A slot stays open on top of the truck's body, right of the sensor post, between the bulkhead and the removable nose cover. Close it against dropped objects and fingers.

Let x = 0 be the bulkhead's rear face, +x forward, and y the distance outward from the truck's centre. The bulkhead is 10 mm thick, ends 3 mm below the cover's top face and has M5 threads in its top edge at x = 5, y = 100 and 220. That edge begins at y = 95; nearer the post the bulkhead is cut away for the post's foot, whose top lies 77 mm lower and carries screw heads 8 mm high. The cover's rear edge is at x = 50, and its upper side edge is rounded to 14 mm. The post's casing ends at y = 62. The side panel's inner face is at y = 376, and its top is 14 mm below the cover's.

Behind the bulkhead stand a cable guide (y = 242 to 282) and the mast (y = 318 to 376), both touching x = 0 and both taller than the body. An 8 mm cable comes up at x = 18, y = 354 and needs a grommet for a 12 mm hole. 400 a year.

The lid should look like a continuation of the cover, so I make it from 3 mm sheet. Lying on the bulkhead's edge, it comes out flush. DC01 folds well and is powder-coated like the panels.

It spans x = 1 to 49, which leaves 1 mm to the cover so that the cover can be drawn off without touching the lid. Toward the post it stops at y = 64. At the side it folds down with the cover's 14 mm outer radius and drops 50 mm inside the side panel. That overlap closes the corner without another screw.

From the post to y = 240 a tongue runs back to x = -8 and, from y = 95 on, covers the bulkhead's edge. It ends there because the cable guide begins at 242.

From y = 64 to 95 the tongue hangs free over the bulkhead's cut-out. That stays open toward the mast, 33 mm wide and 77 mm high, so a finger still gets in under the lid: as drawn, it does not keep fingers out. The tongue's rear edge must get a flange from y = 64 to 93, folded down to 70 mm below the lid's top face. That leaves 3 + 77 - 70 = 10 mm above the post's foot, too little for a finger and 2 mm clear of the screw heads.

Two 5.5 mm holes take the screws into the bulkhead, and a 12 mm hole takes the cable's grommet. People reach over this edge, so all outlines are broken by 0.3 mm.

The model, in OpenSCAD:

```openscad
// Right lid.
//
// x = 192 is the bulkhead's rear face, y = 0 the truck's centre with the right side at -y, z = 0 the lid's top face.

$fn = 96;

CLEAR_5 = 5.5;  // ISO 273, medium
DEBURR = 0.3;  // edge break on plates that a hand meets and the tumbler cannot take
HALF_W = 376;
WALL_X = 192;
WALL_T = 10;
CONDUIT = [210, 354];
COVER_X = 242;
EDGE_R = 14;
LID_X = 184;
LID_T = 3;
LID_HOLES = [100, 220];
LID_WAY = 12;
LID_DROP = 50;
POST = [100, 120, 4, 8];
SHROUD_T = 2;
SHROUD_W = POST[1] / 2 + SHROUD_T;
NOTCH_W = SHROUD_W + 2;
eps = 0.01;

// A plate below z = 0 that runs along +x, with broken edges at its start and its sides.
module tongue(length, width, t, size) {
    hull() {
        translate([size, size, -t])
            cube([length - size, width - 2 * size, t]);
        translate([0, 0, size - t])
            cube([length, width, t - 2 * size]);
    }
}

// A quarter bend about the z axis, r on its outside, with broken edges at both ends.
module bend(r, width, t, size) {
    rotate_extrude(angle = 90)
        hull() {
            translate([r - t, size])
                square([t, width - 2 * size]);
            translate([r - t + size, 0])
                square([t - 2 * size, width]);
        }
}

module bore(d, points) {
    for (p = points)
        translate([p[0], p[1], -LID_T - eps])
            cylinder(d = d, h = LID_T + 2 * eps);
}

module make_left_lid(deburr = DEBURR) {
    start = WALL_X + 1;
    end = COVER_X - 1;
    width = end - start;

    difference() {
        union() {
            // top
            translate([end, NOTCH_W, 0])
                rotate([0, 0, 90])
                    tongue(HALF_W - EDGE_R - NOTCH_W + eps, width, LID_T, deburr);

            // folded edge
            translate([start, HALF_W - EDGE_R, -EDGE_R])
                rotate([90, 0, 90])
                    bend(EDGE_R, width, LID_T, deburr);

            // side
            translate([start, HALF_W, -LID_DROP])
                rotate([0, -90, -90])
                    tongue(LID_DROP - EDGE_R + eps, width, LID_T, deburr);

            // tab on the bulkhead
            translate([LID_X, NOTCH_W, 0])
                tongue(start - LID_X + LID_T, LID_HOLES[1] + 20 - NOTCH_W, LID_T, deburr);
        }
        bore(CLEAR_5, [for (y = LID_HOLES) [WALL_X + WALL_T / 2, y]]);
        bore(LID_WAY, [CONDUIT]);
    }
}

mirror([0, 1, 0])
    make_left_lid();
```
